- Two of these carry a grab handle and a status light at the edge of an underwater vehicle's deck. Needed: 2 a year.
- Datum: middle line of the deck strut, on its top face. The strut is 26 mm wide and 8 mm thick, with two 4.5 mm holes 12 mm apart across it, screwed from below.
- Grip bar: 16 mm across, 92 mm long, M4 thread in each end; axis 70 mm outboard and 20 mm up.
- Light bar: 12 mm across, same length and threads; axis 22 mm outboard and 20 mm up.
- The bars lie along the strut, between the two arms.
- Load: one person lifts an end of the vehicle by the grip, 200 N upward, shared by both arms.
- Wet, handled daily.

Each arm takes 100 N, 70 mm out from its foot. Everything it joins lies in one plane, so a flat piece does it: 8 mm aluminium 6061-T6, laser-cut, then drilled and tapped.

The foot is 24 mm wide and stays within the strut. Two M4 threads, 12 mm deep, enter its lower edge. Under lift it tips about its inboard end, and the outer screw pulls with about 0.5 kN, which M4 bears easily.

Outboard, the arm is 18 mm deep, centred on both bars. Its weakest section is at the light's 4.5 mm hole: 100 N x 48 mm over 421 mm³ gives 11 MPa. The lower edge slopes up from the foot to 11 mm above the deck. All outline corners are rounded by 3 mm, since hands reach in here. Left sharp from the laser, the long edges along both faces can cut a wet hand, so they are broken by 0.5 mm all round the outline. The two bar holes are only deburred, as bars and screw heads cover them and the heads need their full seat.

The model, in OpenSCAD:

```openscad
// Handle arm.
// Stands on the deck strut; x points outboard from its middle line, and y up from its top face.

$fn = 96;

SIDES = [-1, 1];
PITCH = 0.7;  // M4
CLEARANCE = 4.5;  // M4
TAP_DEPTH = 12;
PLATE_T = 8;
STRUT_W = 26;
HANDLE_Z = 20;
GRIP_OUT = 70;
LIGHT_OUT = 22;
ARM_HOLES = 12;
CORNER_R = 3;
EDGE_CHAMFER = 0.5;  // for wet hands; the bar holes keep their full seats
eps = 0.01;

foot = STRUT_W / 2 - 1;
outline = [
    [-foot, 0],
    [foot, 0],
    [foot + 10, HANDLE_Z - 9],
    [GRIP_OUT + 9, HANDLE_Z - 9],
    [GRIP_OUT + 9, HANDLE_Z + 9],
    [0, HANDLE_Z + 9],
    [-foot, HANDLE_Z]
];

// The left-hand normal of the line from a to b.
function normal(a, b) = [a[1] - b[1], b[0] - a[0]] / norm(b - a);

// The arc that rounds corner b, moved into the material by inset.
function corner(a, b, c, radius, inset) =
    let (
        n1 = normal(a, b),
        n2 = normal(b, c),
        turn = atan2(n1[0] * n2[1] - n1[1] * n2[0], n1 * n2),
        side = sign(turn),
        centre = b + side * radius * (n1 + n2) / (1 + n1 * n2),
        start = atan2(n1[1], n1[0]),
        steps = ceil($fn / 4)
    )
    [for (i = [0 : steps])
        let (angle = start + turn * i / steps)
        centre - (side * radius - inset) * [cos(angle), sin(angle)]];

// A counterclockwise polygon with round corners, moved inwards by inset.
function rounded(points, radius, inset = 0) =
    let (n = len(points))
    [for (i = [0 : n - 1])
        each corner(points[(i + n - 1) % n], points[i], points[(i + 1) % n], radius, inset)];

// A plate centred on z = 0, with round corners and chamfered rims.
module chamfered_plate(points, radius, thickness, chamfer) {
    h = thickness / 2;
    levels = [[-h, chamfer], [-h + chamfer, 0], [h - chamfer, 0], [h, chamfer]];
    n = len(rounded(points, radius));
    last = len(levels) - 1;

    polyhedron(
        points = [for (level = levels)
            for (p = rounded(points, radius, level[1])) [p[0], p[1], level[0]]],
        faces = concat(
            [[for (i = [0 : n - 1]) i]],
            [[for (i = [n - 1 : -1 : 0]) last * n + i]],
            [for (k = [0 : last - 1], i = [0 : n - 1])
                let (j = (i + 1) % n)
                each [
                    [k * n + i, (k + 1) * n + i, (k + 1) * n + j],
                    [k * n + i, (k + 1) * n + j, k * n + j]
                ]]
        ),
        convexity = 4
    );
}

// A blind thread, with the core hole and the drill's point below it.
module tapped(d, pitch = PITCH, depth = TAP_DEPTH) {
    core = (d - pitch) / 2;
    floor_z = depth + 2 * pitch;
    rotate_extrude()
        polygon([
            [0, eps],
            [d / 2, eps],
            [d / 2, -depth],
            [core, -depth],
            [core, -floor_z],
            [0, -floor_z - 0.6 * core]
        ]);
}

module handle_arm() {
    difference() {
        chamfered_plate(outline, CORNER_R, PLATE_T, EDGE_CHAMFER);

        for (x = [GRIP_OUT, LIGHT_OUT])
            translate([x, HANDLE_Z, 0])
                cylinder(d = CLEARANCE, h = PLATE_T + 2 * eps, center = true);

        for (k = SIDES)
            translate([k * ARM_HOLES / 2, 0, 0])
                rotate([90, 0, 0])
                    tapped(4);
    }
}

handle_arm();
```
